In a laser welding head a dichroic mirror turns the beam down to the nozzle, while a camera looks through it from above. This part carries the mirror. Datum: the point where beam and nozzle axes cross. Plus is toward the incoming beam.

- Mirror: 2 mm thick, cut at 45° from a 34 mm cylinder. Its reflecting face passes through the datum at 45°.
- Housing: a 36 mm bore along the beam from −26 to +24 mm, widened to 52.5 mm from −30 to −26. A flat cover closes it at −30.
- A 4 mm diamond pin stands 3.5 mm out of the step, 22 mm from the axis, level with it and on the right as seen from the cover. Its relieved sides face toward the axis and away from it.
- The beam is 14 mm wide and leaves downward through a 25 mm bore. The camera needs at least 18 mm of clear view from above.
- The mirror must come out and go back without adjustment. 200 a year.

The housing offers a round bore, so the holder is a turned tube with its end cut off at 45°. The slanted rim is the mirror's seat. It lies 2.83 mm back along the beam, which is the 2 mm glass measured at 45°, so the reflecting face passes through the datum.

The tube is 35.96 mm outside and 29 mm inside. That leaves a glue ledge 2.5 mm wide under the mirror's edge. The slant takes away the lower wall, so the beam leaves freely. The upper wall remains, and a 20 mm hole through it gives the camera its view.

A 52 mm collar, 4.2 mm thick, rests on the housing's step and sets the depth. The recess is 4 mm deep, and a collar of just 4 mm isn't surely pressed there: if it comes out 0.1 mm thin it is loose under the cover, and the mirror can tilt by 0.1° and the beam by 0.2°. So the collar stands proud on the cover's side. It is turned to between 4.15 and 4.2 mm, and the cover clamps it even where the recess is 0.1 mm too deep. The cover then stands up to 0.3 mm off the housing, and its liquid sealant fills the gap. Its two M5 screws are tightened to only 2 N m, so that they don't bend it for good. A 4 mm hole in the collar takes the pin, which fixes the angle; without it the mirror could turn in the bore and swing the beam off the nozzle. The seat is milled after turning, on an angle plate. 6061 is light and anodises well.

CAD program (FreeCAD, mm):

```python
"""Splitter holder."""

import math
import FreeCAD as App
import Part
from FreeCAD import Vector

X, Y, Z = Vector(1, 0, 0), Vector(0, 1, 0), Vector(0, 0, 1)

HEAD_HALF = 30

PIN_D = 4
HOLDER_D = 36
HOLDER_RECESS = 4
HOLDER_COLLAR = (52, 4.2)  # 4.15 to 4.2 thick: it stands proud of the recess, so that the cover clamps it
HOLDER_PIN, HOLDER_STOP = (-22, 0), HOLDER_RECESS - HEAD_HALF
HOLDER_FACE = HOLDER_STOP - HOLDER_COLLAR[1]
SPLITTER_T = 2
HOLDER_BORE = 29
HOLDER_END = 14.5
SPLITTER_BACK = -SPLITTER_T * math.sqrt(2)

collar = Part.makeCylinder(HOLDER_COLLAR[0] / 2, HOLDER_COLLAR[1], Vector(HOLDER_FACE, 0, 0), X)
barrel = Part.makeCylinder(HOLDER_D / 2 - 0.02, HOLDER_END - HOLDER_STOP, Vector(HOLDER_STOP, 0, 0), X)
bore = Part.makeCylinder(HOLDER_BORE / 2, HOLDER_END - HOLDER_FACE + 2, Vector(HOLDER_FACE - 1, 0, 0), X)
holder = collar.fuse(barrel).cut(bore)

# The splitter's seat, at 45 degrees, faces X - Z
splitter_seat = Part.makeBox(54, 54, 30, Vector(-27, -27, 0))
splitter_seat.Placement = App.Placement(Vector(SPLITTER_BACK, 0, 0), App.Rotation(Y, 135))
holder = holder.cut(splitter_seat)

camera_way = Part.makeCylinder(20 / 2, HOLDER_D / 2 - 8, Vector(0, 0, 8), Z)
holder_clock = Part.makeCylinder(PIN_D / 2, HOLDER_COLLAR[1], Vector(HOLDER_FACE, *HOLDER_PIN), X)
holder = holder.cut(camera_way).cut(holder_clock)

result = holder.removeSplitter()
Part.show(result)
```
